In a welding gun this block joins a live copper arm to two lever plates, and must stay insulated from the arm. Take the point where the axis of the arm's shank socket meets its root face as datum, z away from the electrode and x toward the other arm: the copper is 36 mm thick (y ±18) and reaches from x −78 to 60, 2 mm laminate covers its root and, from x −78 to 6, its +y side, and a live shunt rises along x 60. The arm has M12 threads in its root at x 6 and 33 for screws in 15 mm insulating bushes, and takes M8 side screws, in 11 mm insulating bushes, at x −10, −36 and −62, z −19; the lever plates stand at y ±40, with M8 screws at x −14, −42 and −70 and 12 mm dowels at x 38 and −56, all at z 19. The electrode pushes with 4 kN, 464 mm below the root; 800 a year.

The push bends the root with 4 × 0.464 = 1.86 kN·m, and the block must pass that on without the joint opening.

It is an L in section. A 30 mm slab fills the 80 mm between the plates and lies on the root. A cheek, 20 mm thick, reaches 38 mm down beside the arm, so the M8 screws can pull the copper sideways against it.

Two M12 screws at 25 kN each hold the root. About the outer edge at x −78 they resist 25 × (0.084 + 0.111) = 4.9 kN·m, 2.6 times the load, before the arm tips. The joint starts to open sooner, at its inner end: it is 130 mm long and the screws pull 32.5 mm off its middle, so that takes 50 × (0.0325 + 0.130 / 6) = 2.7 kN·m, still 1.5 times the load. Two dowels a side, 94 mm apart, carry the moment into the plates: 4 × 0.483 / (2 × 0.094) = 10.3 kN each, or 91 MPa in shear.

The block ends at x 52 and keeps 8 mm of air to the live shunt. From x 6 to 52, though, the cheek has only 2 mm of open air to the copper, which weld dust can bridge: the side laminate must run on to x 52. I mill it from 6061-T6 in two set-ups on a four-axis mill, because weight far out on a robot's wrist is dear and these stresses do not need steel.

The model, in build123d:

```python
"""Moving holder. The origin is the mouth of the arm's shank socket, whose axis meets the arm's root face at z = 424."""

import math
from dataclasses import dataclass, replace
from build123d import *

UP, DOWN = Vector(0, 0, 1), Vector(0, 0, -1)
REAR = Vector(1, 0, 0)
NEAR, FAR = Vector(0, -1, 0), Vector(0, 1, 0)  # the robot's left and right
PITCH = {4: 0.7, 5: 0.8, 6: 1, 8: 1.25, 10: 1.5, 12: 1.75, 16: 2, 20: 2.5}
CLEARANCE = {4: 4.5, 5: 5.5, 6: 6.6, 8: 9, 10: 11, 12: 13.5, 16: 17.5, 20: 24}
HEAD = {4: 7, 5: 8.5, 6: 10, 8: 13, 10: 16, 12: 18, 16: 24, 20: 30}
TAP_DRILL = {4: 3.3, 5: 4.2, 6: 5, 8: 6.8, 10: 8.5, 12: 10.2, 16: 14}
DRILL_POINT, JIG_POINT = 140, 118


def sin(degrees):
    return math.sin(math.radians(degrees))


def cos(degrees):
    return math.cos(math.radians(degrees))


def polar(radius, angle, centre=(0, 0)):
    return (centre[0] + radius * cos(angle), centre[1] + radius * sin(angle))


def point(frame, *at):
    return (frame * Pos(*at)).position


def way(frame, direction):
    return point(frame, *direction) - frame.position


def facing(at, out, x=None):
    """The plane through a point whose z points along out."""
    out = Vector(out).normalized()
    return Plane(at, x_dir=x or (UP if abs(out.X) > 0.99 else REAR - out * out.X), z_dir=out)


def side(y):
    """The upright plane at y, drawn in x and z."""
    return Plane.XZ.offset(-y)


def across(x):
    """The upright plane at x, drawn in y and z."""
    return Plane.YZ.offset(x)


def on(plane, points):
    return tuple(plane.from_local_coords((u, v, 0)) for u, v in points)


@dataclass(frozen=True)
class Holes:
    """Like holes with their mouths at the points. Kinds: through, blind, flat, reamed, reamed blind, tapped, tapped through."""
    at: tuple
    out: Vector
    d: float
    depth: float
    kind: str = "through"
    above: float = 0  # metal that stands over the mouths
    fine: float = 0  # pitch of a fine thread

    @property
    def pitch(self):
        return self.fine or PITCH[self.d]

    @property
    def core(self):
        return self.d - self.fine if self.fine else TAP_DRILL[self.d]

    @property
    def drilled(self):
        return self.depth + 2 * self.pitch

    @property
    def mouths(self):
        return [facing(p, self.out).location for p in self.at]

    def seats(self, d, above):
        return Holes(self.at, self.out, d, 0, "flat", above)

    def within(self, frame):
        back = frame.inverse()
        return replace(self, at=tuple(point(back, *p) for p in self.at), out=way(back, self.out))

    def threads(self):
        return [{"male": False, "d": self.d, "pitch": self.pitch, "from": p, "to": p - self.out * self.depth} for p in self.at]


@dataclass(frozen=True)
class Bolts:
    """Socket screws through a joint face: the points lie on that face, and the heads bear grip beyond it along out."""
    at: tuple
    out: Vector
    d: int
    length: float
    grip: float

    def tapped(self, through=0, above=0):
        if through:
            return Holes(self.at, self.out, self.d, through, "tapped through", above)
        return Holes(self.at, self.out, self.d, self.length - self.grip + 2 * PITCH[self.d], "tapped", above)

    def clear(self, above=0):
        return Holes(tuple(p + self.out * self.grip for p in self.at), self.out, CLEARANCE[self.d], self.grip, above=above)

    def seats(self, above):
        return Holes(tuple(p + self.out * self.grip for p in self.at), self.out, HEAD[self.d] + 2, 0, "flat", above)

    def within(self, frame):
        back = frame.inverse()
        return replace(self, at=tuple(point(back, *p) for p in self.at), out=way(back, self.out))

    def placed(self, frame):
        return self.within(frame.inverse())


@dataclass(frozen=True)
class Dowels:
    """Pins through a joint face: the points lie on that face, and each pin stands proud of it along out."""
    at: tuple
    out: Vector
    d: int
    length: float
    proud: float

    def seats(self):
        return Holes(self.at, self.out, self.d, self.length - self.proud + 1, "reamed blind")

    def mates(self, through=0):
        return Holes(self.at, -self.out, self.d, through or self.proud + 1, "reamed" if through else "reamed blind")

    def placed(self, frame):
        return replace(self, at=tuple(point(frame, *p) for p in self.at), out=way(frame, self.out))


@dataclass(frozen=True)
class Bush:
    """An insulating shoulder bush for a screw of diameter d, with a steel washer on its flange."""
    d: int
    hole: float
    length: float
    flange: tuple  # diameter, thickness
    washer: tuple  # bore, outside, thickness

    @property
    def stack(self):
        return self.flange[1] + self.washer[2]


@dataclass(frozen=True)
class Pad:
    """A face that is machined flat: a disc of diameter shape round at, or a shape of (u, v, radius) corners on the plane of at and out."""
    at: tuple
    out: Vector
    shape: object
    stock: float = 3
    hole: float = 0  # a rough hole in its middle
    keep: float = 0  # a spigot that is left standing in its middle

    @property
    def plane(self):
        return facing(self.at, self.out)

    def face(self):
        face = disc(self.shape) if isinstance(self.shape, (int, float)) else outline(self.shape)
        return self.plane * (face - disc(self.keep) if self.keep else face)


def disc(d, centre=(0, 0)):
    return Face(Wire.make_circle(d / 2)).moved(Location((*centre, 0)))


def outline(corners):
    """A face from corners (u, v) or (u, v, radius)."""
    points = [Vector(*c[:2]) for c in corners]
    if sum(a.cross(b).Z for a, b in zip(points, points[1:] + points[:1])) < 0:
        return outline(corners[::-1])
    ends = []
    for k, (corner, here) in enumerate(zip(corners, points)):
        before, after = (points[k - 1] - here).normalized(), (points[(k + 1) % len(points)] - here).normalized()
        r, half = corner[2] if len(corner) > 2 else 0, before.get_angle(after) / 2
        back = r * cos(half) / sin(half)
        ends.append((here + before * back, here + (before + after).normalized() * (r / sin(half) - r), here + after * back) if r else (here,))
    edges = []
    for here, following in zip(ends, ends[1:] + ends[:1]):
        edges += [Edge.make_three_point_arc(*here)] if len(here) == 3 else []
        edges += [Edge.make_line(here[-1], following[0])] if (here[-1] - following[0]).length > 1e-6 else []
    return Face(Wire(edges))


def slab(shape, plane, z0, z1, mode=Mode.ADD):
    face = outline(shape) if isinstance(shape, list) else shape
    extrude(plane.offset(z0) * face, z1 - z0, dir=plane.z_dir, mode=mode)


def drill(*sets):
    cutters = []
    for holes in sets:
        r, top, depth = holes.d / 2, holes.above, holes.depth
        cone = cos(DRILL_POINT / 2) / sin(DRILL_POINT / 2)
        if holes.kind == "tapped":
            core = holes.core / 2
            floor = [(r, -depth), (core, -depth), (core, -holes.drilled), (0, -holes.drilled - core * cone)]
        elif holes.kind.endswith("blind"):
            floor = [(r, -depth), (0, -depth - r * cos(JIG_POINT / 2) / sin(JIG_POINT / 2))]
        else:
            past = 0 if holes.kind == "flat" else 0.5
            floor = [(r, -depth - past), (0, -depth - past)]
        cutter = Solid.revolve(Plane.XZ * outline([(0, top), (r, top), *floor]), 360, Axis.Z)
        cutters += [cutter.moved(facing(p, holes.out).location) for p in holes.at]
    add(cutters, mode=Mode.SUBTRACT)


M8_WASHER, M12_WASHER = (8.4, 16, 1.6), (13, 24, 2.5)
FRAME_IN, FRAME_T = 58, 12
PIVOT = (98, -414)
OPENING = 13.5
LEVER_IN, LEVER_T = 40, 15


@dataclass(frozen=True)
class Jaw:
    """A copper arm. Its origin is the mouth of the shank's socket, z runs to its root, and its broad shoulder lies toward outer."""
    end: tuple
    slant: float
    length: float
    outer: int
    holder_half: float
    tip: tuple  # the face of its electrode, in the gun's frame
    aim: float  # where the electrode points, from +x toward +z
    far_port: float  # z of the water port in its back

    @property
    def frame(self):
        return Pos(self.end[0], 0, self.end[1]) * Rot(0, -self.slant, 0)

    def sided(self, corners):
        return [(self.outer * x, self.length + z, *r) for x, z, *r in corners]

    @property
    def shape(self):
        return self.sided([(-32, -self.length, 3), (32, -self.length, 3), (34, -105, 12), (78, -62, 6), (78, 0, 3), (-60, 0, 3), (-60, -55, 6), (-34, -85, 12)])

    @property
    def pocket(self):
        return Pad((0, 8 - JAW_HALF, 0), NEAR, self.sided([(-21, JAW_POCKET - self.length, 7), (21, JAW_POCKET - self.length, 7), (23, -100, 12), (67, -57, 7), (67, -36, 7), (-24, -36, 7)]), 8)

    @property
    def back_pockets(self):
        """They keep the gun within the wrist's rated moment: a long one behind the front pocket, and a deep one that straddles the waterways"""
        step, deepest = JAW_POCKET - JAW_WEB, 2 * JAW_HALF - JAW_WEB
        start = step - 20 - self.length
        long = self.sided([(-HOLLOW_HALF, start, 9), (HOLLOW_HALF, start, 9), (HOLLOW_HALF, -96, 12), (70, -53, 9), (70, -HOLLOW_END, 9), (-HOLLOW_HALF, -HOLLOW_END, 9)])
        flank = [(HOLLOW_HALF, step, 9), (HOLLOW_HALF, HOLLOW_START, 6.5), (WATER_RIB, HOLLOW_START, 6.5), (WATER_RIB, self.inlet + WATER_RIB, 6.5)]
        deep = flank + [(-x, z, r) for x, z, r in flank[::-1]]
        return [Pad((0, JAW_HALF - depth, 0), FAR, [(x, -z, r) for x, z, r in shape], depth) for shape, depth in ((long, deepest - self.pocket.stock), (deep, deepest))]

    @property
    def bolts(self):
        """They draw the arm sideways against the holder's cheek."""
        return Bolts(on(side(JAW_HALF + INSULATION), self.sided([(x, -19) for x in JAW_BOLT_ROW])), NEAR, 8, 60, 2 * JAW_HALF + INSULATION + ARM_BUSH.stack)

    @property
    def clearance(self):
        return Holes(tuple(Vector(p.X, -JAW_HALF, p.Z) for p in self.bolts.at), NEAR, ARM_BUSH.hole, 2 * JAW_HALF)

    @property
    def slit(self):
        """The path of the saw that opens the socket toward the arm's inner side: x, and z at its end"""
        return -self.outer * (SLIT_SAW[0] / 2 + 4), 12

    @property
    def clamp_bolts(self):
        """They draw the slit shut, so that the socket grips the shank and passes the current all round"""
        return Bolts(on(side(-SLIT_SAW[1] / 2), [(-self.outer * 17, z) for z in (7, 18, 29)]), FAR, 6, 30, JAW_HALF + SLIT_SAW[1] / 2)

    @property
    def root_bolts(self):
        """Tightened to 25 kN each, they keep the arm's root shut against the moment of the electrode force"""
        return Bolts(on(side(0), self.sided([(x, 0) for x in ROOT_BOLT_ROW])), UP, 12, 55, INSULATION + HOLDER_T + ROOT_BUSH.stack)

    @property
    def root_clearance(self):
        return Holes(tuple(p + UP * (INSULATION + HOLDER_T) for p in self.root_bolts.at), UP, ROOT_BUSH.hole, HOLDER_T)

    @property
    def holder(self):
        """The section in y and z of the block that carries the arm."""
        h, low, back = self.holder_half, self.length + INSULATION, JAW_HALF + INSULATION
        return [(-h, low), (back, low), (back, self.length - 36), (h, self.length - 36), (h, low + HOLDER_T), (-h, low + HOLDER_T)]

    def holder_bolts(self, grip):
        return [Bolts(on(side(s * self.holder_half), self.sided([(x, HOLDER_ROW) for x in (14, 42, 70)])), FAR * s, 8, 30, grip) for s in (-1, 1)]

    def holder_dowels(self, grip):
        """They pass the same moment on to the plates"""
        return [Dowels(on(side(s * self.holder_half), self.sided([(x, HOLDER_ROW) for x in (-38, 56)])), FAR * s, 12, 30, grip) for s in (-1, 1)]

    @property
    def ports(self):
        return [Holes((Vector(0, s * JAW_HALF, z),), FAR * s, 10, 13, "tapped through", fine=1) for s, z in ((-1, PORT_Z), (1, self.far_port))]

    @property
    def cross_ways(self):
        return [Holes(port.at, port.out, 9, JAW_HALF + 3, "flat") for port in self.ports]

    @property
    def inlet(self):
        return max(PORT_Z, self.far_port)

    @property
    def waterways(self):
        """The way back from the shank to the lower port, and the seat of the cooling tube, which the upper port feeds"""
        floor, outlet = Vector(0, 0, SOCKET_DEPTH), min(PORT_Z, self.far_port)
        return Holes((floor,), DOWN, 10, outlet + 3 - SOCKET_DEPTH, "blind"), Holes((floor,), DOWN, COOLING_TUBE[0] - 0.1, self.inlet - SOCKET_DEPTH, "blind")

    @property
    def electrode(self):
        """The cap's face in the arm's frame, z pointing out of it."""
        return self.frame.inverse() * facing((self.tip[0], 0, self.tip[1]), (cos(self.aim), 0, sin(self.aim)), FAR).location

    @property
    def shank(self):
        """Start, corner and end of the shank's centre line."""
        face, out = self.electrode.position, way(self.electrode, UP)
        return Vector(0, 0, SOCKET_DEPTH), face - out * (face.X / out.X), face - out * (CAP_LENGTH + COLLAR)

    @property
    def adapter_seat(self):
        return Holes((self.shank[2],), way(self.electrode, UP), ADAPTER_STEM[0], ADAPTER_STEM[1] + 2, "reamed blind")


JAW_HALF = 18
JAW_WEB = 5
JAW_POCKET = 160
INSULATION = 2
SOCKET_DEPTH = 34
HOLLOW_HALF, HOLLOW_START, HOLLOW_END, WATER_RIB = 26, 54, 38, 12  # an arm's back is left solid at its socket, at its root and round its waterways
SLIT_SAW = (80, 2)
HOLDER_SPAN, HOLDER_T, HOLDER_ROW, JAW_BOLT_ROW, ROOT_BOLT_ROW = (-52, 82), 30, 19, (10, 36, 62), (-33, -6)
ARM_BUSH, ROOT_BUSH = Bush(8, 11, 2 * JAW_HALF - 2, (18, 2), M8_WASHER), Bush(12, 15, HOLDER_T, (26, 3), M12_WASHER)
CAP_LENGTH = 23
COLLAR = 12
ADAPTER_STEM = (12, 12)
TIP_REACH, TIP_ANGLE, TIP_AIM = 506, 3.5, 12
FIXED_JAW = Jaw((253, -857), 4.5, 392, 1, FRAME_IN, polar(TIP_REACH, TIP_ANGLE - 90, PIVOT), 180 + TIP_AIM, 45)
MOVING_JAW = Jaw((-82, -870), -5, 424, -1, LEVER_IN, polar(TIP_REACH, TIP_ANGLE - 90 - OPENING, PIVOT), TIP_AIM - OPENING, 87)
PORT_Z = 66
COOLING_TUBE = (6, 4)


def holder_grip(jaw):
    return FRAME_T if jaw is FIXED_JAW else LEVER_T


def holder_holes(jaw):
    grip = holder_grip(jaw)
    return [jaw.bolts.tapped(through=jaw.holder_half - JAW_HALF - INSULATION), jaw.root_clearance, *(b.tapped() for b in jaw.holder_bolts(grip)), *(d.seats() for d in jaw.holder_dowels(grip))]


jaw = MOVING_JAW

with BuildPart() as block:
    slab(jaw.holder, across(0), *sorted(jaw.outer * x for x in HOLDER_SPAN))
    drill(*holder_holes(jaw))

result = block.part
```
